Inside a robot's wrist, under a cover, a motor lies with its lid toward the fitter; above it, a bundle of cables must be gripped and two plug pairs held. Two M5 bosses stand 65 mm to each side of the motor's axis, and their faces are the datum, 1 mm above the lid's screws. The motor is 100 mm square, with its corners cut off to 101 mm across. On the lid a socket block, 40 mm wide, stands 27 mm high at 35 to 47 mm forward of the axis. A clip for the 15 mm bundle needs an M5 hole 54 mm behind the axis, 32.5 mm to one side and 38 mm below the datum. The plug housings snap into openings of 14.2 x 10 and 16.3 x 7.3 mm, and the cover leaves 28 mm above the datum. The cables twist as the arm turns; 3,000 a year.

Clip and plugs sit at different heights and face along the motor's two sides, which suits one flat blank with two bends. I laser-cut it from 2 mm DC01 sheet, tumble off the burrs and plate it with zinc.

A bar 24 mm wide crosses the motor and is held by both M5 screws. To the rear, a strip leads to a leg bent down 48 mm, which reaches the clip's hole. The clip can be closed on the cables outside the wrist, where hands have room, and the bracket is screwed in after that.

Forward, a second strip starts 22 mm to the side, and so passes the socket block by 2 mm. It ends in a flange bent up 26 mm, under the cover, with both plug openings side by side. The different openings keep the two plug pairs from being swapped.

CAD program (CadQuery, mm):

```python
"""Plug bracket."""

import cadquery as cq

CLEARANCE = {3: 3.4, 4: 4.5, 5: 5.5, 6: 6.6, 8: 9, 10: 11, 12: 13.5, 16: 17.5}
PLUG_BRACKET = 2
PLUG_BRACKET_END = 54
PLUG_BRACKET_HOLES = [(0, -65), (0, 65)]
PLUG_LEG, PLUG_LEG_SIDES, LEG_HOLE = 48, (6, 42), (32.5, -38)
PLUG_FLANGE, PLUG_FLANGE_SIDES, PLUG_CUTOUTS = 26, (22, 67), {"motor": ((33.5, 16), (14.2, 10)), "resolver": ((54, 16), (16.3, 7.3))}  # for Mini-Fit and Micro-Fit panel housings


def plug_bracket_plan(rear, front):
    """A bar across the motor, with one strip back to the leg and one forward to the flange."""
    base = cq.Workplane("XY", origin=(0, 0, -PLUG_LEG))
    height = PLUG_LEG + PLUG_FLANGE
    plan = base.rect(24, 2 * PLUG_BRACKET_HOLES[1][1] + 18).extrude(height).edges("|Z").fillet(8)
    for end, (near, far) in ((rear, PLUG_LEG_SIDES), (front, PLUG_FLANGE_SIDES)):
        strip = base.polyline([(0, near), (end, near), (end, far), (0, far)]).close().extrude(height, combine=False)
        plan = plan.union(strip)
    return plan


t, end = PLUG_BRACKET, PLUG_BRACKET_END
side = [(-end, -PLUG_LEG), (t - end, -PLUG_LEG), (t - end, 0), (end, 0), (end, PLUG_FLANGE), (end - t, PLUG_FLANGE), (end - t, t), (-end, t)]
bends = [(t - end, 0, t), (end, 0, 2 * t), (end - t, t, t), (-end, t, 2 * t)]

bracket = cq.Workplane("XZ").polyline(side).close().extrude(100, both=True)
for x, z, radius in bends:
    bracket = bracket.edges("|Y").edges(cq.selectors.NearestToPointSelector((x, 0, z))).fillet(radius)
bracket = bracket.intersect(plug_bracket_plan(-end - 1, end + 1))

bracket = bracket.cut(cq.Workplane("XY").pushPoints(PLUG_BRACKET_HOLES).circle(CLEARANCE[5] / 2).extrude(t))
bracket = bracket.cut(cq.Workplane("YZ", origin=(-end, 0, 0)).center(*LEG_HOLE).circle(CLEARANCE[5] / 2).extrude(t))
for spot, size in PLUG_CUTOUTS.values():
    cutout = cq.Workplane("YZ", origin=(end - t, 0, 0)).center(*spot).rect(*size).extrude(t).edges("|X").fillet(0.5)
    bracket = bracket.cut(cutout)

result = bracket
```
